Background: in a fruit-picking hand, a central gear shifts two fingers in opposite directions. Each finger needs a toothed bar under it.

Datum: the gear's axis and the tray floor; mm.
- Gear: bronze, module 1, 18 teeth, 20 degrees, between 1 and 9 above the floor.
- The finger's flat underside is 9 above the floor, and lies over the bar from 11 to 35 outward when the jaw is shut. Its two M3 screws come down 12 from the axis, at 15 and 23 outward along the travel when the jaw is shut.
- The jaw opens by 10 outward. Without its normal stop it could close 2 further.
- A wall runs parallel to the travel, 17.5 from the axis. The tray's end is 46 outward.
- Force along the bar: 45, at most 130 N.
- Juice and damp, above food. Twenty a year.

Square stainless bar of 7.94 mm fits between floor and finger with 1 mm to spare below. With the pitch line 9 mm from the gear's axis, its back lies at 15.9 mm, clear of the wall at 17.5. The 303 grade cuts well, resists juice and doesn't seize on bronze.

The bar is 48 mm long, from 15 mm inward of the axis to 33 outward. Opened by 10 it reaches 43, 3 short of the tray's end. Eight gaps cover the whole travel and the 2 mm of possible overrun. The outer end stays plain, for the screws and a dowel.

Both M3 threads go right through, at 15 and 23 mm, on the bar's middle line. Clamped at about 1 kN each, they hold some 150 N apiece by friction. That isn't enough at 130 N: the teeth also push the bar away with 47 N, up to 29 mm inward of the screws' middle, and the pull acts 3 mm beside them. Together that turns the bar with 1.8 N m and asks about 250 N of one screw, so on its screws alone the bar could slip and swing out of mesh. At 45 N it asks 87, and they hold.

So a stainless 3 mm dowel at 30, on the middle line, pins bar and finger. About the dowel the screws' friction holds 3.3 N m, against 2.3. Its hole is reamed through both with the screws tight, and each bar then stays with its finger. The finger's designer is asked for the same 3 mm hole, 12 from the axis and 30 outward.

Under the teeth 5.7 mm of metal remains, so the bar stays stiff. It is passivated.

The model, in CadQuery:

```python
"""Jaw rack. It lies on its back, teeth up: z = 0 is the face away from the gear, x = 0 the gear's axis with the jaw shut, and outward is -x. The screws and the dowel run along y."""

import math
import cadquery as cq

MODULE = 1
BACKLASH = 0.05
JAW = 10
JAW_RACK, JAW_RACK_ENDS, JAW_RACK_SCREWS, JAW_RACK_GAPS = 7.938, (-33, 15), (-23, -15), range(-6, 2)  # measured from the pinion, with the jaw shut
JAW_RACK_DOWEL_D, JAW_RACK_DOWEL = 3, -30  # reamed through bar and finger together


def holes(d, xs):
    return (
        cq.Workplane("XZ")
        .pushPoints([(x, JAW_RACK / 2) for x in xs])
        .circle(d / 2)
        .extrude(JAW_RACK, both=True)
    )


def rack_gaps(centres, plane):
    """Tooth gaps of a rack whose pitch line is the plane's x axis and whose teeth point to its +y."""
    half = lambda y: math.pi * MODULE / 4 + BACKLASH / 2 + y * math.tan(math.radians(20))
    low, high = -1.25 * MODULE, 1.2 * MODULE
    comb = [(c + s * half(y), y) for c in centres for s, y in ((-1, high), (-1, low), (1, low), (1, high))]
    return plane.polyline(comb + [(comb[-1][0], 2 * high), (comb[0][0], 2 * high)]).close()


gaps = [JAW + k * math.pi * MODULE for k in JAW_RACK_GAPS]
pitch_plane = cq.Workplane("XZ", origin=(0, 0, JAW_RACK - MODULE))

result = (
    cq.Workplane("XY")
    .box(JAW_RACK_ENDS[1] - JAW_RACK_ENDS[0], JAW_RACK, JAW_RACK, centered=(False, True, False))
    .translate((JAW_RACK_ENDS[0], 0, 0))
    .cut(rack_gaps(gaps, pitch_plane).extrude(JAW_RACK, both=True))
    .cut(holes(3, JAW_RACK_SCREWS))
    .cut(holes(JAW_RACK_DOWEL_D, [JAW_RACK_DOWEL]))
)
```
